A floor-cleaning robot drives each wheel by a toothed belt from a gear motor above it, and this part holds that motor upright on the steel base plate, whose top lies 62 mm below the motor's shaft. The motor's 76 mm square face has a boss 24 mm across and 4 mm high, with four M5 threads on a 62 mm circle, one of them straight above the shaft; the belt pulley begins 7.5 mm in front of that face, and fitting and tightening the belt takes 5 mm of movement down toward the wheel and 3 mm up. The belt runs down through a notch in the base plate, 76 mm wide, whose edge lies 7 mm in front of the motor's face. The belt pulls down with 500 N, 13.5 mm in front of the face, the 3.4 kg motor has its middle 62 mm above the shaft and suffers sideways knocks of 5 g, and 3,000 are needed a year.

Only 7.5 mm is free between the motor's face and the pulley, so the mount is one flat plate of 6 mm S235. It clears the pulley by 1.5 mm and is thicker than the boss is high. It is laser cut, milled to a bevel along its 80 mm root, welded to the base there and plated with the frame. The notch leaves only 1 mm of base in front of the plate, too little for a fillet, and the belt runs 3 mm from it. A square root could be held only by a fillet at the back, which a knock can bend open. So the root's back edge has a 45° bevel, 5 mm deep, and is welded right through from there; the sums below need the full 6 mm. The 1 mm left square stands on the base and sets the plate's height. The frame's designer is asked to set each mount with its bevel to the motor; one piece fits both wheels, as its left and right halves are alike.

The movement for the belt is cut into the plate: the hole for the boss and the four 5.5 mm screw holes are upright slots, reaching 5 mm down and 3 mm up. No separate slide or tensioning roller is needed.

A 5 g knock puts 167 N on the motor, 124 mm above the root: 20.7 N·m on a section of 80 × 6 mm, or 43 MPa. The belt's 500 N acts 10.5 mm from the plate's middle and adds 11 MPa there. Both are small for this steel. If the weld missed the last 1 mm, 80 × 5 mm would carry the two together at 79 MPa, a third of the steel's yield strength. The top corners are rounded to 16 mm.

The model, in CadQuery:

```python
"""Motor mount. The motor slides in its slots to tighten the belt.
Drawn lying flat: y points up when it is fitted, z points to the motor, and the origin is on the motor's shaft."""

from math import asin, cos, pi, radians, sin
import cadquery as cq

HEM = 160  # top of the base plate, above the floor
PLATE = 6
WHEEL_D = 140
BELT_PITCH = 5
BELT_TEETH = 104
WHEEL_TEETH = 60
MOTOR_TEETH = 24
MOUNT_HALF = 40
MOTOR_BOLTS = 31
MOTOR_BOSS = 24
BELT_TAKE_UP = (-5, 3)
ROOT_BEVEL = 5  # at 45 degrees; the plate is welded right through from the motor's side


def ring_of(radius, count, start=0):
    return [(radius * cos(radians(start + 360 * k / count)), radius * sin(radians(start + 360 * k / count))) for k in range(count)]


def slots(d, low, high, places):
    """Upright slots; their centres run from low to high about each place."""
    return (
        cq.Workplane("XY")
        .pushPoints([(x, y + (low + high) / 2) for x, y in places])
        .slot2D(high - low + d, d, 90)
        .extrude(PLATE)
    )


WHEEL_PITCH_R, MOTOR_PITCH_R = (teeth * BELT_PITCH / (2 * pi) for teeth in (WHEEL_TEETH, MOTOR_TEETH))


def belt_layout():
    """The distance of the axes that the belt's length gives, and the lean of its runs in radians."""
    lean = 0
    for _ in range(20):
        centres = (BELT_TEETH * BELT_PITCH - WHEEL_PITCH_R * (pi + 2 * lean) - MOTOR_PITCH_R * (pi - 2 * lean)) / (2 * cos(lean))
        lean = asin((WHEEL_PITCH_R - MOTOR_PITCH_R) / centres)
    return centres, lean


BELT_CENTRES, BELT_LEAN = belt_layout()
MOTOR_Z = WHEEL_D / 2 + BELT_CENTRES

root, top = HEM - MOTOR_Z, MOUNT_HALF + BELT_TAKE_UP[1]
mount = (
    cq.Workplane("XY", origin=(0, root, 0))
    .box(2 * MOUNT_HALF, top - root, PLATE, centered=(True, False, False))
    .edges("|Z and >Y")
    .fillet(16)
    .cut(slots(MOTOR_BOSS + 0.4, *BELT_TAKE_UP, [(0, 0)]))
    .cut(slots(5.5, *BELT_TAKE_UP, ring_of(MOTOR_BOLTS, 4)))
    .faces("<Y")
    .edges(">Z")
    .chamfer(ROOT_BEVEL)
)

result = mount
```
